The rear half of a split air piston, 50 mm bore, is yours. It shuts a magnet ring (49 mm outside, 38 mm bore) into the front half, and guides the piston in the barrel through a bought acetal band: 47 mm inside, 3.9 mm wide, 49.9 mm outside.

Measure back from the plane where the halves meet. There the front half bears through a hub 37.7 mm across. The rod's plain spigot, 9.96 mm, reaches 2.4 mm past the plane; its thread follows. An M10 nut, 16 mm across flats, bears at 4.9 mm with about 6 kN.

A rubber buffer also lies with its back at 4.9 mm. It is 34 mm across, 23 mm inside and 2.6 mm high, has a bead 35 × 0.8 mm round its back, and must stand 1 mm proud. Stops are 0.5 J. Expect −20 to +80 °C and 2,000 pieces a year.

Nut and buffer share one seat, 4.9 mm behind the joint. With 1.6 mm of recess round the buffer the disc comes to 6.5 mm, and the buffer stands 1 mm proud.

That length also takes the band: a groove 47 mm across and 4 mm wide, with a 1.25 mm land on each side. The disc itself is 49.4 mm across. The band, at 49.9 mm, therefore touches the barrel first and keeps metal off the bore. The disc's front face shuts the magnet in.

The 10 mm bore centres on the plain end of the spigot. At the recess floor an undercut of 35 × 0.8 mm holds the buffer's bead, so it needs no glue.

Turning from 6061-T6 bar suits a round part with two grooves. The nut presses with up to about 79 MPa (6,000 N ÷ 76 mm², the smallest bearing face of such a nut), which this alloy bears without a washer.

The model, in CadQuery:

```python
"""Piston disc 50. Its rear face is z = 0, and the halves meet at z = 6.5."""

import cadquery as cq

EDGE = 0.3  # chamfer on ends and mouths
DISC_LENGTH = 6.5
PISTON_GAP = 0.3  # to the bore
BAND_WIDTH = 4
BAND_WALL = 1.5
BUFFER_RECESS = 1.6
BEAD_WIDTH, BEAD_DEPTH = 0.8, 0.5  # a buffer snaps into an undercut at the floor of its recess


class Series:
    """The sizes that follow from a cylinder's own."""

    def __init__(self):
        self.piston = self.bore - 2 * PISTON_GAP
        self.band_groove = self.bore - 2 * BAND_WALL
        self.bead = self.buffer + 2 * BEAD_DEPTH


class Plain(Series):
    """Bore 50, stroke 40, female rod end."""

    bore = 50
    spigot = 10
    buffer = 34


A = Plain()
BAND_LAND = (DISC_LENGTH - BAND_WIDTH) / 2

c = A

band_groove = (
    cq.Workplane("XY", origin=(0, 0, BAND_LAND))
    .circle(c.piston / 2 + 1)
    .circle(c.band_groove / 2)
    .extrude(BAND_WIDTH)
)
buffer_recess = cq.Workplane("XY").circle(c.buffer / 2).extrude(BUFFER_RECESS)
bead = (
    cq.Workplane("XY", origin=(0, 0, BUFFER_RECESS - BEAD_WIDTH))
    .circle(c.bead / 2)
    .extrude(BEAD_WIDTH)
)

result = (
    cq.Workplane("XY")
    .circle(c.piston / 2)
    .circle(c.spigot / 2)
    .extrude(DISC_LENGTH)
    .cut(band_groove)
    .cut(buffer_recess)
    .cut(bead)
    .faces("<Z or >Z")
    .edges()
    .chamfer(EDGE)
)
```
